Middle casing of an 80 mm servo motor. Datum: front joint face and motor axis, z to the rear.
- Front cover's register: 72.97 mm diameter, 4 long. Rear cover's: 73.97, 4 long, at z = 78.5. Both carry O-rings.
- Steel stator: 74.08 mm outside, z = 20.5 to 65.5. Its back has an axial notch 3.05 wide and 1.6 deep on the -x side.
- Four M3 tie screws pass at (-35.8, 20.5) and every 90° from there.
- Four M3 cap screws hold the encoder cap to the rear cover at (35.8, 20.5) and every 90° from there. They end 1.5 mm behind this casing.
- Four M6 mounting screws with 10 mm heads, on a 90 mm circle at 45°, need free access from behind.
- On the +y side: a cable outlet with two M3 screws at x = ±14.5, z = 69; three 1.8 mm leads enter, and an earth tag needs bare metal, within the 17.6 x 7 mm window of the outlet's gasket at z = 71.8.
- Torque 7.96 N m; about 107 W of heat; 20 to 105 °C; splash.
- Room: 80 mm square.
- 30,000 a year.

The section is the same all the way along, so it is extruded in 6063-T6, which also carries heat well. Recesses of 10 mm radius clear the M6 heads and leave 1.8 mm of wall at the stator's bore. The tie screws' 3.6 mm holes come with the section, and four more mirror them.

The bore is turned to 73 mm in front and 74 behind. The 0.5 mm step locates the stator, and a relief 0.3 deep at its foot lets the stack sit square. Bore and stack interfere by 0.08 mm, but heating to 105 °C takes away 0.07. So a 3 mm hole through the -x wall at z = 43 takes a pin into the stator's notch.

On top, a 0.2 mm spot face bares the metal for the earth tag. Beside the tag's M3 hole is a 7 x 5 slot for the leads. The outlet's threads are blind, 3.9 deep, so they let no water in.

The part in CadQuery (millimetres):

```python
"""Housing."""

import math
import cadquery as cq

PITCH = {2.5: 0.45, 3: 0.5, 4: 0.7, 5: 0.8, 6: 1.0, 10: 1.0}
FRAME = 80
FLANGE_T = 8
FLAT_W, RECESS_R, LOBE_R = 49, 10, 1.5
HOUSING_END = 86.5
TIE_AT = (35.8, 20.5)  # a tie screw at one end of each flat, a cap screw at the other
TIE_VOID_D = 3.6
FRONT_BORE = 73
STATOR_D = 74
UNDERCUT = (0.3, 0.9, 2)  # depth, floor and length of the relief at the stator's step
LEAD_IN = 0.4
STACK_AT = 28.5
STACK_L = 45
STATOR_PIN = (3, 4)
STATOR_PIN_AT = STACK_AT + STACK_L / 2
OUTLET_AT = 77
OUTLET_SCREWS = 29
OUTLET_THREAD_L = 3.9
OUTLET_WINDOW, OUTLET_WINDOW_AT, SPOT_FACE = (17.6, 7), 79.8, 0.2  # the housing is milled bare under the gasket's window
WIRE_SLOT, WIRE_SLOT_X, EARTH_X = (7, 5), -4.4, 5.2  # side by side in that window


def polar(radius, angle):
    return radius * math.cos(math.radians(angle)), radius * math.sin(math.radians(angle))


def turn(point, angle):
    c, s = polar(1, angle)
    return point[0] * c - point[1] * s, point[0] * s + point[1] * c


def four(point):
    return [turn(point, 90 * k) for k in range(4)]


def slope(angle):
    return math.tan(math.radians(angle))


TIES, CAP_SCREWS = four((-TIE_AT[0], TIE_AT[1])), four(TIE_AT)


def drill_depth(size, depth):
    return depth + 1.5 * PITCH[size] + 0.1


def tapped(size, depth, point=118):
    """A blind tapped hole from y = 0 toward -y, with its drilled end."""
    core, floor = (size - PITCH[size]) / 2, -drill_depth(size, depth)
    return (
        cq.Workplane("XY")
        .polyline([(0, 0), (size / 2, 0), (size / 2, -depth), (core, -depth), (core, floor), (0, floor - core / slope(point / 2))])
        .close()
        .revolve(360, (0, 0, 0), (0, 1, 0))
    )


def lobed(length):
    """The motor's section: four flats with a recess between each two."""
    across = cq.Workplane("XY").rect(FRAME, FLAT_W).extrude(length).edges("|Z").fillet(LOBE_R)
    upright = cq.Workplane("XY").rect(FLAT_W, FRAME).extrude(length).edges("|Z").fillet(LOBE_R)
    return (
        across.union(upright)
        .edges("|Z")
        .filter(lambda e: abs(abs(e.Center().x) - abs(e.Center().y)) < 1e-3)
        .fillet(RECESS_R)
    )


def housing_bore():
    length, step = HOUSING_END - FLANGE_T, STACK_AT - FLANGE_T
    relief = [(STATOR_D / 2 + UNDERCUT[0], step), (STATOR_D / 2 + UNDERCUT[0], step + UNDERCUT[1]), (STATOR_D / 2, step + UNDERCUT[2])]
    return [(FRONT_BORE / 2 + LEAD_IN, 0), (FRONT_BORE / 2, 2 * LEAD_IN), (FRONT_BORE / 2, step), *relief, (STATOR_D / 2, length - 2 * LEAD_IN), (STATOR_D / 2 + LEAD_IN, length)]


length = HOUSING_END - FLANGE_T
screw_voids = cq.Workplane("XY").pushPoints(TIES + CAP_SCREWS).circle(TIE_VOID_D / 2).extrude(length)
bore = (
    cq.Workplane("XZ")
    .polyline([(0, 0), *housing_bore(), (0, length)])
    .close()
    .revolve(360, (0, 0, 0), (0, 1, 0))
)
housing = lobed(length).cut(screw_voids).cut(bore)

window = cq.Workplane("XZ", origin=(0, FRAME / 2, OUTLET_WINDOW_AT - FLANGE_T))
housing = (
    housing.cut(window.slot2D(*OUTLET_WINDOW).extrude(SPOT_FACE))
    .cut(window.pushPoints([(WIRE_SLOT_X, 0)]).slot2D(*WIRE_SLOT).extrude(FRAME / 4))
    .cut(window.pushPoints([(EARTH_X, 0)]).circle(3 / 2).extrude(FRAME / 4))
)

stator_pin = (
    cq.Workplane("YZ", origin=(-FRAME / 2, 0, STATOR_PIN_AT - FLANGE_T))
    .circle(STATOR_PIN[0] / 2)
    .extrude(FRAME / 4)
)
housing = housing.cut(stator_pin)

for k in (-1, 1):
    housing = housing.cut(tapped(3, OUTLET_THREAD_L, 140).translate((k * OUTLET_SCREWS / 2, FRAME / 2, OUTLET_AT - FLANGE_T)))

result = housing
```
